This closes the underside of a 3 kg electronics case, and the case stands on it. 120 a year. It also ties the case's thin walls together at the bottom.

Datum: the middle of the underside. The walls are 2 mm sheet, 246 mm wide and 120 mm deep outside, and start 6 mm above the datum. The front corners are bevelled 18 mm at 45°, with 3 mm inside bend radii. The back is a separate 2 mm plate, flush with the side walls' rear edges.

All walls have 3.4 mm holes for M3 screws, 11 mm above the datum: one in the middle of each bevel, one in each side 14 mm from the rear, and two in the back, 100 mm to each side of the middle. The visible edge should cover the sheets' ends. Boards and wiring inside want the space, so don't fill it.

Six screws enter from the sides, so the panel needs an upstanding edge thick enough to thread. Bent sheet would need a nut at each screw; I mill the panel from 6061 plate, from the inside.

The rim is 246 × 120 mm and 6 mm thick. It carries the case and covers the sheets' lower ends. Its front corners are rounded 5 mm. At the rear the side walls and the back meet square, and the same round would let a sharp sheet corner stand out 2.1 mm past the rim. So the rim's two rear corners are square, with their edges just broken. A plug rises 10 mm above it and follows the walls' inside, bevels included, with 0.1 mm of clearance. Its corners are rounded 4 mm, so they clear the 3 mm bends.

The plug's wall is 8.9 mm thick. An M3 thread 5.5 mm deep, with its core hole 1 mm deeper, leaves 2.4 mm unbroken behind it. The threads sit at the plug's mid-height, 11 mm up.

Inside, the panel is hollowed down to a 3 mm floor, which saves mass and leaves room for wiring. The hollow's 8 mm corners let a large cutter clear it quickly.

The part in OpenSCAD (millimetres):

```openscad
// Bottom panel.

$fn = 96;

PITCH = 0.5;    // M3
BOND = 0.1;
CASE_W = 246;
CASE_D = 120;
CASE_T = 2;
CASE_R = 3;
END_RIM = 6;
END_PLUG = 10;
END_WALL = 9;
END_SKIN = 3;
CASE_SCREW_Y = -14;
CASE_SCREW_X = 100;
CASE_BEVEL = 18;
eps = 0.01;

// A hole down from the current place.
module drill(d, depth) {
    translate([0, 0, -depth])
        cylinder(d = d, h = depth + eps);
}

// A blind thread, with the core hole under it.
module tap(d, depth, pitch = PITCH) {
    drill(d, depth);
    drill(d - pitch, depth + 2 * pitch);
}

// The walls' outer outline about its middle, so far inside it.
module case_plan(inset, r) {
    w = CASE_W / 2 - inset;
    d = CASE_D / 2 - inset;
    c = CASE_BEVEL - inset * (2 - sqrt(2));
    offset(r = r)
        offset(delta = -r)
            polygon([
                [w - c, -d], [w, c - d], [w, d],
                [-w, d], [-w, c - d], [c - w, -d]
            ]);
}

// Square at the rear, as the walls meet there; just break these edges.
module rim_plan() {
    w = CASE_W / 2;
    d = CASE_D / 2;
    r = CASE_R + CASE_T;
    hull() {
        for (x = [r - w, w - r])
            translate([x, r - d])
                circle(r);
        translate([-w, 0])
            square([CASE_W, d]);
    }
}

// On the two bevels, the sides and the back; z points out of the face.
module case_screws(inset = 0) {
    places = [
        // x, y, direction of the face
        [(CASE_W - CASE_BEVEL) / 2, CASE_BEVEL / 2 - CASE_D, -45],
        [CASE_W / 2, CASE_SCREW_Y, 0],
        [CASE_SCREW_X, 0, 90]
    ];
    for (hand = [0, 1], p = places)
        mirror([hand, 0, 0])
            translate([p[0], p[1], 0])
                rotate([0, 90, p[2]])
                    translate([0, 0, -inset])
                        children();
}

// A rim that shows and a hollow plug inside the walls; drawn with its outer face at z = 0.
module end_plate() {
    difference() {
        union() {
            linear_extrude(END_RIM)
                rim_plan();
            linear_extrude(END_RIM + END_PLUG)
                case_plan(CASE_T + BOND, CASE_R + 1);
        }
        translate([0, 0, END_SKIN])
            linear_extrude(END_RIM + END_PLUG)
                case_plan(CASE_T + END_WALL, 8);
        translate([0, CASE_D / 2, END_RIM + END_PLUG / 2])
            case_screws(CASE_T + BOND)
                tap(3, 5.5);
    }
}

end_plate();
```
